A cart's deck is a 3 mm aluminium sheet that carries an articulated arm and a screen pedestal. It needs a stiff frame underneath. Datum: x from the centre plane, y back from the front, z down from the sheet's underside, in mm.

- Fits between side plates at x ±168 and a rear wall at y 498.
- M4 screws enter from outside at z 16: sides at y 145 and 302, rear at x −75, 30 and 135.
- Arm socket, Ø31.9, passes at (−125, 477) and floats 0.75 until screwed down. Four M4 screws come from above on radius 22.5, at 30, 150, 230 and 310° from +x.
- The arm tilts the socket with 51 N·m; 0.43 kN acts sideways here.
- Pedestal: four M5 from below at (±43, 130) and (±43, 405).
- Screen cable bush at (0, 164), 14.8 across its barbs.
- Keep it light. 200 a year, indoors.

The frame has to pass the arm's load from a thin deck into three walls. I use 3 mm S235, laser cut and folded, with flanges 26 mm deep at both sides and the rear. They stiffen the edges and take the wall screws. The frame is 335 mm wide, which leaves 0.5 mm at each side plate. At 336 mm, exactly the gap between the plates, it would have no room for coatings and folding errors and might not go in. The screws draw the walls against it.

The rear flange stops at x −88. The socket's rearmost screws are at y 488, and their nuts would otherwise run into the bend. The top sheet continues flat behind the socket.

Eleven M4 clinch nuts allow every wall and socket screw to be driven from outside. The socket's hole is 33.5 mm, which leaves 0.8 mm all round for its float. The cable bush gets 17 mm, so its barbs grip the deck sheet only.

Three windows with R15 corners take out about 1.7 kg and leave strips under the pedestal's screws. The frame is zinc plated.

The part in CadQuery (millimetres):

```python
"""Deck frame. Here z points up from the floor, and the deck sheet's underside lies at z 997; x and y are as in the brief."""

import math
import cadquery as cq

SKIN_T = 3
DECK_Z = 1000
SIDE_X, WALL_T, HOUSING_Y = 170, 2, 500
INNER_X = SIDE_X - WALL_T
UNDER_DECK = DECK_Z - SKIN_T
DECK_SCREW_Z, DECK_SIDE_SCREWS, DECK_REAR_SCREWS = 981, (145, 302), (-75, 30, 135)
DECK_FRAME_T, CLINCH_HOLE = 3, {3: 4.2, 4: 5.4}
DECK_FRAME_X = INNER_X - 0.5  # half the frame's width, with room for coatings and folding errors
PEDESTAL_SCREWS = [(s * 43, y) for y in (130, 405) for s in (-1, 1)]
SCREEN_CABLE_Y = 164
ARM_X = -125
ARM_Y = 477
SOCKET_SCREW_R = 22.5


def polar(r, angle):
    return r * math.cos(math.radians(angle)), r * math.sin(math.radians(angle))


def block(x0, x1, y0, y1, z0, z1):
    return cq.Workplane("XY", origin=(x0, y0, z0)).box(x1 - x0, y1 - y0, z1 - z0, centered=False)


def socket_screws():
    return [polar(SOCKET_SCREW_R, a) for a in (30, 150, 230, 310)]


t, front, rear, low = DECK_FRAME_T, 40, HOUSING_Y - WALL_T, UNDER_DECK - 26

# top sheet with its two side flanges
part = (
    block(-DECK_FRAME_X, DECK_FRAME_X, front, rear - 2 * t, low, UNDER_DECK)
    .edges("|Y and >Z").fillet(2 * t)
    .cut(
        block(-DECK_FRAME_X + t, DECK_FRAME_X - t, front, rear - 2 * t, low, UNDER_DECK - t)
        .edges("|Y and >Z").fillet(t)
    )
)

# rear flange, and the sheet's rear edge beside it
rear_flange = (
    block(-88, 155, rear - 20, rear, low, UNDER_DECK)
    .edges("|X and >Y and >Z").fillet(2 * t)
    .cut(
        block(-88, 155, rear - 20, rear - t, low, UNDER_DECK - t)
        .edges("|X and >Y and >Z").fillet(t)
    )
)
part = part.union(block(-DECK_FRAME_X + 2 * t, -92, rear - 2 * t - 1, rear - 0.5, UNDER_DECK - t, UNDER_DECK))
part = part.union(rear_flange)

# windows in the top sheet
for x0, x1, y0, y1 in ((-145, -60, 70, 400), (60, 145, 70, 460), (-35, 35, 200, 380)):
    part = part.cut(block(x0, x1, y0, y1, UNDER_DECK - t, UNDER_DECK).edges("|Z").fillet(15))

# holes in the top sheet: arm, pedestal, screen cable and socket screws
top = cq.Workplane("XY", origin=(0, 0, UNDER_DECK - t))
part = (
    part
    .cut(top.pushPoints([(ARM_X, ARM_Y)]).circle(33.5 / 2).extrude(t))
    .cut(top.pushPoints(PEDESTAL_SCREWS).circle(5.5 / 2).extrude(t))
    .cut(top.pushPoints([(0, SCREEN_CABLE_Y)]).circle(17 / 2).extrude(t))
    .cut(
        top.pushPoints([(ARM_X + x, ARM_Y + y) for x, y in socket_screws()])
        .circle(CLINCH_HOLE[4] / 2).extrude(t)
    )
)

# clinch holes in the side and rear flanges
side_holes = (
    cq.Workplane("YZ")
    .pushPoints([(y, DECK_SCREW_Z) for y in DECK_SIDE_SCREWS])
    .circle(CLINCH_HOLE[4] / 2).extrude(INNER_X, both=True)
)
rear_holes = (
    cq.Workplane("XZ", origin=(0, rear, 0))
    .pushPoints([(x, DECK_SCREW_Z) for x in DECK_REAR_SCREWS])
    .circle(CLINCH_HOLE[4] / 2).extrude(t)
)
part = part.cut(side_holes).cut(rear_holes)

result = part
```
